Two small holes pierced near the edges of a steel strip later locate it through a whole press tool. We need the replaceable cutting ring under each punch.

The punch is 5 mm in diameter. The strip is ferritic stainless, 0.5 mm thick, oiled, with a shear strength of 450 MPa. One hole takes π x 5 x 0.5 x 450 = 3.5 kN, 30 times a minute. The burr may be 0.05 mm at most, and the edge should last 150,000 strokes between regrinds.

The ring goes into a plain 13 mm bore through a die plate 45 mm thick, and its cutting face must be level with the plate's top. Under the plate lies a backing plate with an 8 mm hole on the same axis, through which the slugs fall. Each tool has two, so eight are needed a year.

M2 high-speed steel at 62 HRC suits a small edge that has to last 150,000 strokes in stainless strip. The button is round throughout, so it is turned, hardened, and then ground on its seat, land and cutting face.

The bore is ground to 5.1 mm for the 5 mm punch, and the press fit closes it by about 0.01 mm. That leaves about 0.045 mm a side, 9% of the strip's thickness, which keeps the burr small. The land is straight for 3 mm, so the hole keeps its size as the face is reground. Each regrind shortens the button, so a steel shim as thick as the metal ground off, 12.5 mm outside with an 8 mm hole, goes under it to bring the face level with the plate again. Below the land the bore widens to 6 mm and the slug drops freely into the 8 mm hole underneath.

The button is 45 mm long, the full depth of the die plate. It stands on the backing plate, which takes the 3.5 kN, so the press fit does not have to. The outside is 13.03 mm, 0.03 mm over the bore, and this holds it when the punch pulls back. A 15 degree lead-in over the first 3 mm starts it straight.

CAD program (build123d, mm):

```python
"""Die button."""

from build123d import *

BUTTON_FIT = 0.03
DIE_T = 45
LAND = 3
RELIEF_D = 6
BUTTON_D = 13
BUTTON_BORE = 5.1


def turned(*profile):
    """A piece revolved about z from the corners (diameter, z) of its section."""
    with BuildPart() as piece:
        with BuildSketch(Plane.XZ):
            Polygon(*[(d / 2, z) for d, z in profile], align=None)
        revolve(axis=Axis.Z)
    return piece.part


def lead_in(d):
    """The corners of a 15 degree lead-in at z = 0."""
    return [(d - 1.6, 0), (d, 3)]


def passage(bore, top):
    """The inside of a button or bush: land and relief."""
    return [(bore, top), (bore, top - LAND), (RELIEF_D, top - LAND), (RELIEF_D, 0)]


d = BUTTON_D + BUTTON_FIT

result = turned(*lead_in(d), (d, DIE_T), *passage(BUTTON_BORE, DIE_T))
```
